The turret of a small robot arm has two upright side plates, tied together by two of these, one at the front and one at the rear. They also hold an inner plate that carries a pivot.

- Datum: the turret's middle plane and the fixing screw's height.
- Inner faces of the side plates: 22.5 to either side. Each plate is 3 thick and has two slots, 3.2 x 3.8 high, at 5.4 above and below the datum, with a 3.2 clearance hole between them for an M3 x 10 screw from outside.
- The inner plate is 3 thick. Its mid-plane lies 8 from the middle, toward the near side, and it enters with a tongue 12 high, centred on the datum.
- If a servo stalls, the inner plate pushes squarely on the face with 13 N.
- The turret must come apart again for service.
- Yearly need: 600.

A flat tie with tongues suits laser-cut 3 mm acrylic. The difficulty is the screw: it arrives at the sheet's edge, and an M3 thread cut into a 3 mm edge would break out. So each end has a T-slot, 7.6 deep, in which an ordinary nut is trapped. The joint can be opened as often as needed.

The body is 45 x 18. Two tongues at each end, 3.6 high, reach 3 into the side plates and take the shear, so the screw only pulls. They leave 2 mm of sheet beside the screw's slot.

The inner plate's tongue gets a slot of 3.2 x 12.2, with 2.9 mm left above and below. That is the weakest section. With 13 N at 14.5 from one end of the 45 span, the moment is 13 x 14.5 x 30.5 / 45 = 128 N mm, and the stress 128 / (5.8 x 3² / 6) = 15 MPa. Acrylic bears that for the length of a stall.

The model, in CadQuery:

```python
"""Cross plate."""

import cadquery as cq

T = 3  # extruded acrylic sheet, 2.85 to 3.15
PLAY = 0.2  # tab in slot, and link beside link
TAB_LEAD = 0.5  # lead-in on a tab's corners
CLEAR_D = 3.2
NUT_AF, NUT_H = 5.5, 2.4  # ISO 4032 M3
T_SLOT_DEPTH, NUT_DEPTH = 7.6, 2.8  # from the plate's shoulder
EAR_T = 2.5
HORN_ARM_Z = 15.1
LEVER_Z = HORN_ARM_Z - T
TURRET_HALF = 22.5  # to the inner faces of the sides
CROSS_H = 18
CROSS_TAB_Z, CROSS_TAB_H = 5.4, 3.6
SUPPORT_TAB_H = 12
LAYER = T + PLAY
SERVO_Y = TURRET_HALF + T + EAR_T
CRANK_Y = LEVER_Z - SERVO_Y
NEAR_FOREARM_Y = CRANK_Y + 2 * LAYER
SUPPORT_Y = NEAR_FOREARM_Y  # near face of the inner plate


def slots(points, w, h):
    """Slots for tabs of w x h."""
    return cq.Workplane("XY").pushPoints(points).rect(w + PLAY, h + PLAY).extrude(T)


def tabs(points, w, h):
    """Tongues of w x h, with a lead-in at each corner."""
    return (
        cq.Workplane("XY")
        .pushPoints(points)
        .rect(w, h)
        .extrude(T)
        .edges("|Z")
        .chamfer(TAB_LEAD)
    )


def t_slot(mouth, angle):
    """Room for an M3 screw and its trapped nut, from a plate's shoulder inward along the angle."""
    return (
        cq.Workplane("XY")
        .rect(T_SLOT_DEPTH, CLEAR_D, centered=(False, True))
        .extrude(T)
        .moveTo(NUT_DEPTH, 0)
        .rect(NUT_H + PLAY, NUT_AF + PLAY, centered=(False, True))
        .extrude(T)
        .rotate((0, 0, 0), (0, 0, 1), angle)
        .translate((*mouth, 0))
    )


plate = (
    cq.Workplane("XY")
    .rect(2 * TURRET_HALF, CROSS_H)
    .extrude(T)
    .union(tabs([(0, -CROSS_TAB_Z), (0, CROSS_TAB_Z)], 2 * (TURRET_HALF + T), CROSS_TAB_H))
    .cut(t_slot((-TURRET_HALF, 0), 0))
    .cut(t_slot((TURRET_HALF, 0), 180))
    .cut(slots([(SUPPORT_Y + T / 2, 0)], T, SUPPORT_TAB_H))
)

result = plate
```
